Each shelf of a delivery robot's trolley runs forward past its front uprights. This part edges that nose, so that guests meet no sheet edge. Datum: the plane of the uprights' front faces.
- Uprights: 25 mm square with 2.5 mm corner radii, outer faces 480 mm apart. The part ends in the plane of their front faces, flush outside.
- Side rails behind the uprights are 50 mm high, and the edging continues their line.
- The robot's base below has 30 mm corners and a nose crown of 1,026 mm radius, whose tip is 80 mm ahead of the datum. The edging must follow it.
- On two levels a 1.5 mm shelf sheet meets the inside, flush with the top. The lowest copy stands on the base's lid.
- Hand pushes of about 60 N, and daily wiping.
- Yearly need: 900.

The shape has one curvature direction only, so a flat strip can be rolled to it and no forming tool is needed. I cut a strip 50 mm high and about 570 mm long from 1.5 mm DC01, a soft sheet that rolls evenly, and weld its ends to the uprights. Each end lies over an upright's rounded corner, with a gap of 0.2 mm inside and 2.5 mm outside; the weld fills it and is ground flush.

The height continues the side rails. The thickness equals the shelf sheet, so both heat alike where they are welded together.

From each upright the strip runs straight for about 28 mm, then turns through 78° at the 30 mm corner, and crosses the nose on the large radius. A 3 mm flat separates each corner from the crown, so that each arc is rolled on its own setting.

The band has no holes or folded lips. A lip would have to stretch or shrink round the corners.

Both long edges are rounded to a 0.5 mm radius on each side before the strip is rolled. Left square, the band would itself be a sheet edge to guests, for on the two upper levels fingers reach the open lower one. Along the shelf sheets the inner top rounding leaves a groove 0.5 mm wide and deep; it is filled flush with sealant after painting, so that it wipes clean.

CAD program (CadQuery, mm):

```python
"""Nose band. The uprights' front faces lie at x = -635, the nose points toward -x, and the top edge is at z = 0."""

import math
import cadquery as cq

SHEET_T = 1.5
HALF = 240
NOSE, FLAT = (-715, 30, 78), 3      # tip, corner radius and corner angle; the flat between two rolled arcs
RAIL_H = 50
FRONT_X = -635
EDGE_R = 0.5                        # on both sides of each long edge, which fingers reach


def polar(radius, angle):
    return radius * math.cos(math.radians(angle)), radius * math.sin(math.radians(angle))


def crown(end):
    """For the nose: its crown's radius, and the x at which the straight sides end."""
    tip, radius, angle = end
    c, s = polar(1, angle)
    big = (HALF - radius * (1 - c) - FLAT * s) / c
    return big, tip + radius * s + FLAT * c + big * (1 - s)


def plan(inset=0):
    """The outline of the nose, seen from above and closed at the uprights."""
    tip, radius, angle = NOSE
    big, x = crown(NOSE)
    side = HALF - inset

    def corner(turn):
        dx, dy = polar(radius - inset, 90 + turn)
        return x + dx, HALF - radius + dy

    mid_x, mid_y = corner(angle / 2)
    end_x, end_y = corner(angle)
    dx, crown_y = polar(big - inset, 90 + angle)
    crown_x = tip + big + dx

    return (
        cq.Workplane("XY")
        .moveTo(FRONT_X, side)
        .lineTo(x, side)
        .threePointArc((mid_x, mid_y), (end_x, end_y))
        .lineTo(crown_x, crown_y)
        .threePointArc((tip + inset, 0), (crown_x, -crown_y))
        .lineTo(end_x, -end_y)
        .threePointArc((mid_x, -mid_y), (x, -side))
        .lineTo(FRONT_X, -side)
        .close()
    )


part = plan().extrude(-RAIL_H).cut(plan(SHEET_T).extrude(-RAIL_H))
# the long edges at bottom and top; the welded ends stay square
part = part.faces("|Z").edges("not >X").fillet(EDGE_R)

result = part
```
